One lever is to serve all four control surfaces of a small drone: two ailerons, the elevator and the rudder. A pushrod pulls and pushes on it to turn the surface.

The surfaces are solid soft wood, about 7 mm thick where the lever will stand, and may be drilled right through. Each has a bevelled nose, so its flat face may start as much as 4.5 mm behind the hinge line. The surfaces taper aft, by 8° on the tail and 13° on the ailerons, so a nylon wedge plate on the far face gives the nuts of through screws a square seat, 8.7 mm from the lever's face. The rod's ball link has a 2 mm bore and is 6 mm wide; it bolts on beside the lever. Its centre must stand 16 mm off the surface's face, square above the hinge line, so that the throw is equal both ways.

The strongest servo gives 1.1 N·m on a 16 mm arm, so expect 69 N in either direction if a surface jams. Outdoor use, 20 pieces a year.

Twenty small levers with a blade and a foot at right angles are quick to print in PA12 powder, and nylon won't crack when someone knocks a surface.

The eye sits 16 mm up, over the hinge line, but the flat face may only begin 4.5 mm behind it. So the blade leans forward from a foot that starts at 7 mm. The blade is 3 mm thick and 17 mm long at its root. A jammed surface gives 69 N × 16 mm = 1.1 N·m there, and over 3 × 17² / 6 = 145 mm³ that is under 8 MPa.

Soft wood would crush under a small foot, so it measures 16 x 22 mm. Two M2 screws pass through foot and surface, 5 mm either side of the blade, which leaves room for their heads. They sit 19 mm behind the hinge line, near the middle of the foot, so they hold against pull and push alike. The eye has 2.7 mm of nylon round a 2.2 mm hole.

The foot is 3 mm thick, because a jam bends it too. When the rod pushes aft, the foot bears on its rear edge, 10 mm behind the screws, with 1100 / 10 = 110 N. A 1.5 mm foot would have 5 mm bare behind the blade to bend: 550 N·mm over 16 × 1.5² / 6 = 6 mm³ is 92 MPa, and printed PA12 breaks at about 48 MPa. At 3 mm, the blade's sloping back leaves 6.9 mm of foot bare behind it, yet the stress comes down to 110 × 6.9 / (16 × 3² / 6) = 32 MPa. The screws are M2 x 16: from the top of the foot to the nut's seat is 3 + 8.7 = 11.7 mm, and the nut takes 1.6 mm more, so M2 x 12 would barely enter it.

CAD program (OpenSCAD, mm):

```openscad
// Horn.

$fn = 96;

M2_CLEAR = 2.2;
HORN_HEIGHT = 16;
HORN_BLADE = 3;
HORN_FOOT = [16, 22, 3];
HORN_FOOT_Y = 18;
HORN_SCREWS = [[-5, 19], [5, 19]];
eps = 0.01;

module blade_profile() {
    difference() {
        union() {
            polygon([
                [7, 0],
                [24, 0],
                [24, 1.5],
                [2, HORN_HEIGHT + 3],
                [-2.8, HORN_HEIGHT - 2]
            ]);
            translate([0, HORN_HEIGHT]) circle(r = 3.8);
        }
        translate([0, HORN_HEIGHT]) circle(d = M2_CLEAR);
    }
}

module horn() {
    difference() {
        union() {
            rotate([90, 0, 90])
                linear_extrude(height = HORN_BLADE, center = true)
                    blade_profile();
            translate([-HORN_FOOT[0] / 2, HORN_FOOT_Y - HORN_FOOT[1] / 2, 0])
                cube(HORN_FOOT);
        }
        for (p = HORN_SCREWS)
            translate([p[0], p[1], -eps])
                cylinder(d = M2_CLEAR, h = HORN_FOOT[2] + 2 * eps);
    }
}

horn();
```
